Between the two uprights of a toy balance sits a block that keeps them 28 mm apart, braces them and stops the beam. All three stand in one socket, 65.4 mm long and 3 mm deep, and the uprights are 65 mm wide. Measured from the socket's floor, the beam's pivot is 89 mm up, and the beam's flat underside passes 27 mm below the pivot. The beam is 24 mm wide and must come to rest at 12 degrees each way, without denting. A child can press on a pan, 112 mm out along the beam, with 90 N. The block is glued to the uprights and into the socket, and 20,000 are needed a year.

A planed pine board gives the 28 mm gap directly by its thickness, so I rout the block's outline from it. The grain runs along the foot, which puts long grain on both large glue faces. Those faces and the foot stay bare for glue, and the rest is varnished.

The block is 65 mm long, like the uprights. Each side has a slope at 12 degrees, on the line that the beam's underside takes at full swing, so the beam lands flat instead of on an edge. The slopes run from 18 mm off the middle to the ends, where the corners are rounded 2 mm.

The landing runs from 24 to 37 mm along the beam, so 90 N on a pan becomes 90 × 112 / 31 = 325 N at its middle. Spread over 13 × 24 mm, that is about 1 MPa, low enough for pine across the grain.

The middle is flat at 57.6 mm, which leaves 4.4 mm under the level beam.

The part in CadQuery (millimetres):

```python
"""Stop block, lying on one of its large glue faces: Y is the height above the socket's floor."""

from math import cos, radians, tan
import cadquery as cq

BOARD = 9  # thickness of base, uprights, pointer and beam
UPRIGHT_W, PIVOT_H = 65, 89
HANG = 18  # the beam's top hangs this far under the pivot, so that its weight returns it to level
SWING = 12
GAP, LAND_X, BLOCK_CORNER = 28, 18, 2  # its thickness, and where the slopes begin that the beam lands on


def mirrored(side, *peak):
    """The corners of a symmetric outline, from those of its right side."""
    return [*side, *peak, *[(-x, y) for x, y in reversed(side)]]


ridge = PIVOT_H - (HANG + BOARD) / cos(radians(SWING))  # where the beam's underside crosses the middle at full swing
slope = [(x, ridge - x * tan(radians(SWING))) for x in (UPRIGHT_W / 2, LAND_X)]
block = (
    cq.Workplane("XY")
    .polyline(mirrored([(UPRIGHT_W / 2, 0), *slope]))
    .close()
    .extrude(GAP)
    .faces("<X or >X")
    .edges(">Y")
    .fillet(BLOCK_CORNER)
)

result = block
```
